Needed: the outermost rib of an unmanned aircraft's tapered wing panel, to hold upper and lower surfaces apart between the nose lining and the rear web. 160 a year, two to an aircraft.

Datum: the leading edge at the panel's root; x forward, z up from the chord plane.

- The rib stands 940 mm out, where the chord is 189 mm and the leading edge lies at x -20. The aerofoil is 12% thick with 3% camber.
- The wing's lining has its inner face 3.5 mm inside that surface, and fills the nose back to about x -29.
- A 3 mm spar web crosses at x -75. It comes down from above, with a slot open at the bottom up to z 7.1.
- A rear web has its front face at x -153.
- The air load on this bay is about 14 N at 4 g.
- Every joint is glued. No leads pass here.

14 N is little for any sheet, so ease of gluing and light weight decide. I use 3 mm plywood, cut by laser. Its edge is wide enough to hold a glue line against the lining.

The outline follows the lining with 0.1 mm for glue. I draw it for the rib's outboard face, where the tapering wing is lowest, so that the square-cut edge doesn't press into the lining.

A slot 3.2 mm wide runs from z 7 to the top edge and takes the spar web. About 10 mm of rib remains below it.

Two windows, ahead of the spar and behind it, lighten the rib. They leave a 2.5 mm rim and at least 10 mm of wood on each side of the slot, and their corners are rounded to 1.5 mm.

The model, in build123d:

```python
"""Rib F. x and z run from the brief's datum; y = 0 is the middle of the rib's thickness, 940 mm out from the panel's root."""

import math
from functools import cache
from build123d import *

HALF_SPAN = 1800
SEAM_Y = 635
ROOT_CHORD = 250
TIP_CHORD = 175
TIP_SWEEP = 25
WING_THICK, WING_CAMBER, EDGE = 0.12, 0.03, 1.6  # of the chord; trailing edge in mm
SKIN = 0.4
LINING, TAIL_LINING, LINING_NOSE = 3, 1.5, 0.04  # the sandwich's foam and inner cloth; share of the chord that it fills at the nose
GLUE = 0.1
SPAR_X, CAP_W, CAP_T, PLY, REAR_PLY = -75, 12, 1.5, 3, 4
OUTER_RIB_Y = (165, 290, 455, 620, 780, 940)
RIB_RIM = 2.5
RIB_POST_X = -132
JOINER_Z = 7
FLAP_CHORD = 50
FLAP_NOSE = 2.6
TAIL_CHORD = 155
TAIL_THICK = 0.115
TAIL_TUBE_X = -14
TAIL_TUBE_D = 6
HULL = 0.8
OUTER_SPAN = HALF_SPAN - SEAM_Y
CUT = Mode.SUBTRACT


def block(xs, ys, zs):
    """A box between two values on each axis."""
    (x0, x1), (y0, y1), (z0, z1) = sorted(xs), sorted(ys), sorted(zs)
    return Solid.make_box(x1 - x0, y1 - y0, z1 - z0, Plane((x0, y0, z0)))


def around(half, middle=0):
    return (middle - half, middle + half)


def prism(face):
    return Solid.extrude(Pos(0, 0, -40) * face, (0, 0, 80))


def girth(rows, x, wall=0):
    """Half width, bottom and top of a smooth body at x, or of the room inside its wall."""
    rates = [[(q - p) / (b[0] - a[0]) for p, q in zip(a[1:], b[1:])] for a, b in zip(rows, rows[1:])]
    slopes = [rates[0], *([2 * p * q / (p + q) if p * q > 0 else 0 for p, q in zip(a, b)] for a, b in zip(rates, rates[1:])), rates[-1]]
    k = min(max(sum(row[0] <= x for row in rows) - 1, 0), len(rows) - 2)
    h = rows[k + 1][0] - rows[k][0]
    t, sizes = (x - rows[k][0]) / h, []
    for a, b, p, q, way in zip(rows[k][1:], rows[k + 1][1:], slopes[k], slopes[k + 1], (-1, 1, -1)):
        size = (1 + 2 * t) * (1 - t) ** 2 * a + t * (1 - t) ** 2 * h * p + t * t * (3 - 2 * t) * b + t * t * (t - 1) * h * q
        slope = 6 * t * (t - 1) * (a - b) / h + (1 - t) * (1 - 3 * t) * p + t * (3 * t - 2) * q
        sizes.append(size + way * wall * math.hypot(1, slope))
    return sizes


@cache
def body(rows, wall=0, past=1):
    """A smooth body along x through elliptic rows, which runs so many sections past its ends; with wall, the room inside it."""
    start, length = rows[0][0], rows[-1][0] - rows[0][0]
    count, wires = round(length / 12), []
    for x in (start + length * i / count for i in range(-past, count + 1 + past)):
        half, low, high = girth(rows, x, wall)
        turns = [k * math.pi / 12 for k in range(-6, 18)]
        points = [(x, half * math.sin(a), (low + high) / 2 - (high - low) / 2 * math.cos(a)) for a in turns]
        wires.append(Wire([Edge.make_spline(points, periodic=True, parameters=list(range(25)))]))
    return Solid.make_loft(wires)


class Foil:
    """A straight-tapered panel of four-digit aerofoils: chord toward -x, span along y. side is 1 above and -1 below; inset is measured inward."""

    def __init__(self, chord, thick, camber=0, taper=0, sweep=0, edge=EDGE, lining=LINING):
        self.inner = SKIN + lining + 2 * GLUE  # the inset of what is bonded inside the sandwich
        self.root, self.thick, self.camber, self.taper, self.sweep, self.edge = chord, thick, camber, taper, sweep, edge

    def chord(self, y):
        return self.root - self.taper * y

    def nose(self, y):
        return -self.sweep * y

    def hinge(self, y):
        return self.nose(y) - self.chord(y) + FLAP_CHORD

    def web(self, y):
        """The front face of the rear web."""
        return self.hinge(y) + FLAP_NOSE + REAR_PLY

    def point(self, u, y, side, inset=0):
        def bare(u):
            half = 5 * self.thick * (0.2969 * u ** 0.5 - 0.126 * u - 0.3516 * u ** 2 + 0.2843 * u ** 3 - 0.1036 * u ** 4)  # NACA law
            mean = self.camber * (1 - ((u - 0.4) / (0.4 if u < 0.4 else 0.6)) ** 2)
            return self.nose(y) - self.chord(y) * u, self.chord(y) * (mean + side * half) + side * u * self.edge / 2

        (x, z), (x1, z1) = bare(u), bare(u + 1e-9)
        run = math.hypot(x1 - x, z1 - z)
        return Vector(x - side * inset * (z1 - z) / run, y, z + side * inset * (x1 - x) / run)

    def z(self, x, y, side, inset=0):
        low, high = 0.001, 1
        for _ in range(22):
            u = (low + high) / 2
            low, high = (u, high) if self.point(u, y, side, inset).X > x else (low, u)
        return self.point(u, y, side, inset).Z

    def points(self, y, side, inset=0, first=0, last=1):
        return [self.point(first + (last - first) * (1 - math.cos(k * math.pi / 40)), y, side, inset) for k in range(21)]

    @staticmethod
    def wire(*curves):
        """Curves through lists of points, each joined to the next by a line."""
        edges = []
        for curve, following in zip(curves, curves[1:] + curves[:1]):
            if len(curve) > 1:
                edges.append(Edge.make_spline(curve, parameters=list(range(len(curve)))))
            edges.append(Edge.make_line(curve[-1], following[0]))
        return Wire(edges)

    def section(self, y, inset=0, last=1):
        return self.wire(self.points(y, -1, inset, last=last)[:0:-1] + self.points(y, 1, inset, last=last))

    def solid(self, y0, y1, inset=0, last=1):
        return Solid.make_loft([self.section(y, inset, last) for y in (y0, y1)], ruled=True)

    def cell(self, y, inset):
        """The room inside the sandwich, from its blunt nose to past the rear web."""
        return self.wire(self.points(y, -1, inset, LINING_NOSE, 0.82)[::-1], self.points(y, 1, inset, LINING_NOSE, 0.82))

    def room(self, y0, y1, inset):
        return Solid.make_loft([self.cell(y, inset) for y in (y0, y1)], ruled=True)

    def half(self, y0, y1, side, inset=0, skirt=1):
        """What lies between one surface and the chord plane, with a drafted skirt beyond that plane."""
        wires = []
        for y in (y0, y1):
            curve = self.points(y, side, inset, last=1 - inset / self.chord(y))
            wires.append(self.wire(curve, [Vector(curve[-1].X - skirt / 10, y, -side * skirt)], [Vector(curve[0].X + skirt / 10, y, -side * skirt)]))
        return Solid.make_loft(wires, ruled=True)

    def layer(self, face, side, outer, inner):
        """The plate between two insets of one surface, inside a face in plan."""
        box = face.bounding_box()
        wires = [self.wire(self.points(y, side, outer, 0.06, 0.97), self.points(y, side, inner, 0.06, 0.97)[::-1]) for y in (box.min.Y - 1, box.max.Y + 1)]
        return Solid.make_loft(wires, ruled=True) & prism(face)

    def cap(self, y, side):
        """The height of a spar cap's outer face."""
        return side * min(side * self.z(x, y, side, SKIN + GLUE) for x in around(CAP_W / 2, SPAR_X))

    def under_cap(self, y, side):
        return self.cap(y, side) - side * (CAP_T + GLUE)


OUTER = Foil(ROOT_CHORD, WING_THICK, WING_CAMBER, (ROOT_CHORD - TIP_CHORD) / OUTER_SPAN, TIP_SWEEP / OUTER_SPAN)
TAIL = Foil(TAIL_CHORD, TAIL_THICK, lining=TAIL_LINING)


def rib_windows(foil, y):
    """Lightening holes, as x and z."""
    if foil is TAIL:
        spans = [(-26, -56), (-62, -84)]
    else:
        spans = [(foil.nose(y) - 24, SPAR_X + 12), (SPAR_X - 14, max(RIB_POST_X + 3, foil.web(y) + 22))]
        spans += [(RIB_POST_X - 3, foil.web(y) + 16)] * (foil.web(y) < RIB_POST_X - 38)
    rim = foil.inner + RIB_RIM
    with BuildSketch() as windows:
        for front, rear in spans:
            with BuildLine():
                Polyline(*[(x, foil.z(x, y, side, rim)) for x, side in ((front, 1), (rear, 1), (rear, -1), (front, -1))], close=True)
            make_face()
        fillet(windows.vertices(), 1.5)
    return windows.sketch


@cache
def rib_outline(foil, y):
    """A rib between the linings, from the nose to the rear web, as x and z."""
    y = y + PLY / 2
    with BuildSketch() as plan:
        add(Face(Rot(-90, 0, 0) * Pos(0, -y, 0) * foil.cell(y, foil.inner)))
        split(bisect_by=Plane.YZ.offset(foil.web(y) + GLUE))
        if foil is TAIL:
            with Locations((TAIL_TUBE_X, 0)):
                Circle(TAIL_TUBE_D / 2 + GLUE, mode=CUT)
        else:
            with Locations((SPAR_X, JOINER_Z + 15)):
                Rectangle(PLY + 2 * GLUE, 30, mode=CUT)
        add(rib_windows(foil, y), mode=CUT)
    return plan.sketch


def plate(sketch, plane, thickness):
    """A flat piece, centred on its plane."""
    with BuildPart() as piece:
        with BuildSketch(plane):
            add(sketch)
        extrude(amount=thickness / 2, both=True)
    return piece.part


@cache
def outer_rib(y):
    return plate(rib_outline(OUTER, y), Plane.XZ, PLY)


def lining(rows, xs, zs=(-130, 30), ys=(-70, 70), inset=0):
    """A slice of the room inside a hull, one bond line from it."""
    return body(rows, HULL + GLUE + inset) & block(xs, ys, zs)


result = outer_rib(OUTER_RIB_Y[5])
```
